The arm of a milling head is open at its lower end so that a reducer can be fitted. A closure is wanted for that opening.

Datum: the reducer's axis, on the flat face against which the reducer sits.
- Arm: 166 mm wide. Its outline ends in a flat 74 mm below the axis, with corners of 58 mm radius; the closure continues this outline. Above the axis the arm closes itself.
- Seat face: aluminium, 9 mm thick, may be tapped.
- Reducer flange: 140 mm across.
- Side cover: its 3 mm rim lies 4 mm inside the outline, 81 mm from the seat, and must shut against something.
- Keeps out chips and dust; carries knocks only.
- Must come off for service with the reducer in place.
- Needed: 30 a year.

This is a light, curved shell with deep screw wells, at 30 a year. PA12 printed from powder gives that shape without a mould.

The outside follows the arm's outline over the full 81 mm, and stops 0.4 mm below the axis so that it never binds on the arm. The wall is 3 mm, which leaves 1 mm under the 140 mm flange.

Left empty, the 0.4 mm seam would let dust in through the wall, 81 mm long on each side. Both seams are therefore filled with a bead of silicone once the chin is screwed on, before the side cover is fitted. At the outer end the bead runs on across the lip and is wiped flush: the cover's rim crosses the seam 4 mm in, and a bead only as deep as the 3 mm wall would leave a way under it. A knife frees the seams for service, and they are filled anew afterwards.

At the outer end a lip reaches 12 mm inwards. The cover's rim lies 4 to 7 mm in, so it lands fully on the lip except at the two screw wells. Their mouths begin 5.3 mm in, so 1.3 mm of the rim still bears there and shuts them off.

Two M4 screws hold the chin to the seat, 71 mm to each side and 32 mm below the axis, where the rounded corners leave room beside the flange. Their heads sit 8 mm from the seat at the bottom of 8 mm wells. Short 16 mm screws then do, and a long key reaches them once the side cover is off.

The part in FreeCAD (millimetres):

```python
"""Arm chin. The origin lies on the reducer's axis, on its seat; y points up and z out toward the side cover, whose rim shuts on the lip."""

import math
import FreeCAD as App
import Part
from FreeCAD import Vector

CLEAR = {3: 3.4, 4: 4.5, 5: 5.5, 6: 6.6, 8: 9, 10: 11, 12: 13.5, 16: 17.5}
CAP_HEAD = {3: (5.5, 2.5), 4: (7, 3), 5: (8.5, 4), 6: (10, 5), 8: (13, 6), 10: (16, 8), 12: (18, 10), 16: (24, 14)}  # ISO 4762: head, key
REDUCER = dict(flange=(140, 11), circle=127, body=114, back=32, front=21, out=25, output=90, out_circle=70, shaft=44, bore=36, end=(54, 45), in_circle=45)
ARM_RIGHT = 175
ARM_W = 166
ARM_END = -74
ARM_END_R = 58
COVER_SEAT = 8
B_OUTPUT_X = 80
ARM_COVER_T = 3
COVER_BOSS = 13
CHIN_SEAM, CHIN_LIP, CHIN_SCREW = 0.4, 12, (71, -32)  # the chin closes the arm under the reducer's axis; the seam is filled with silicone; screw: x, y
Z = Vector(0, 0, 1)
BOTH = (-1, 1)


def drill(shape, d, points, depth):
    return shape.cut([Part.makeCylinder(d / 2, depth, Vector(*p), Z) for p in points])


def slab(size, r, x=0, y=0, z=0):
    """A plate that lies on z, with corners of radius r."""
    box = Part.makeBox(*size, Vector(x - size[0] / 2, y - size[1] / 2, z))
    corners = [e for e in box.Edges if abs(e.tangentAt(e.FirstParameter).z) > 0.9]
    return box.makeFillet(r, corners)


CHIN_SCREWS = [(s * CHIN_SCREW[0], CHIN_SCREW[1]) for s in BOTH]
B_SEAT_X = B_OUTPUT_X + REDUCER["out"]
B_FLOOR_X = B_SEAT_X - REDUCER["flange"][1]


def arm_outline(top, inset=0):
    """The arm as seen along the reducer's axis."""
    x, y, r = ARM_W / 2 - inset, ARM_END + inset, ARM_END_R - inset
    k = r * (1 - math.sqrt(0.5))
    left_top, left, left_low = Vector(-x, top, 0), Vector(-x, y + r, 0), Vector(-x + r, y, 0)
    right_low, right, right_top = Vector(x - r, y, 0), Vector(x, y + r, 0), Vector(x, top, 0)
    edges = [
        Part.LineSegment(left_top, left).toShape(),
        Part.Arc(left, Vector(-x + k, y + k, 0), left_low).toShape(),
        Part.LineSegment(left_low, right_low).toShape(),
        Part.Arc(right_low, Vector(x - k, y + k, 0), right).toShape(),
        Part.LineSegment(right, right_top).toShape(),
        Part.LineSegment(right_top, left_top).toShape(),
    ]
    return Part.Face(Part.Wire(edges))


def screw_bosses(screws, depth):
    """Taken out of a shell's room; each runs from its screw out to the side wall."""
    return [slab((3 * COVER_BOSS, COVER_BOSS, depth), COVER_BOSS / 2 - 0.5, x + math.copysign(COVER_BOSS, x), y) for x, y in screws]


def screw_wells(shape, screws, depth):
    shape = drill(shape, CLEAR[4], lifted(screws, 0), depth)
    return drill(shape, CAP_HEAD[4][0] + 1, lifted(screws, COVER_SEAT), depth)


def lifted(points, z):
    return [(p[0], p[1], z) for p in points]


depth = ARM_RIGHT - B_FLOOR_X
piece = arm_outline(-CHIN_SEAM).extrude(Z * depth)
room = arm_outline(0, ARM_COVER_T).extrude(Z * (depth - ARM_COVER_T))
room = room.fuse(arm_outline(0, CHIN_LIP).extrude(Z * depth)).removeSplitter()
room = room.cut(screw_bosses(CHIN_SCREWS, depth))
piece = screw_wells(piece.cut(room), CHIN_SCREWS, depth)

result = piece.removeSplitter()
Part.show(result)
```
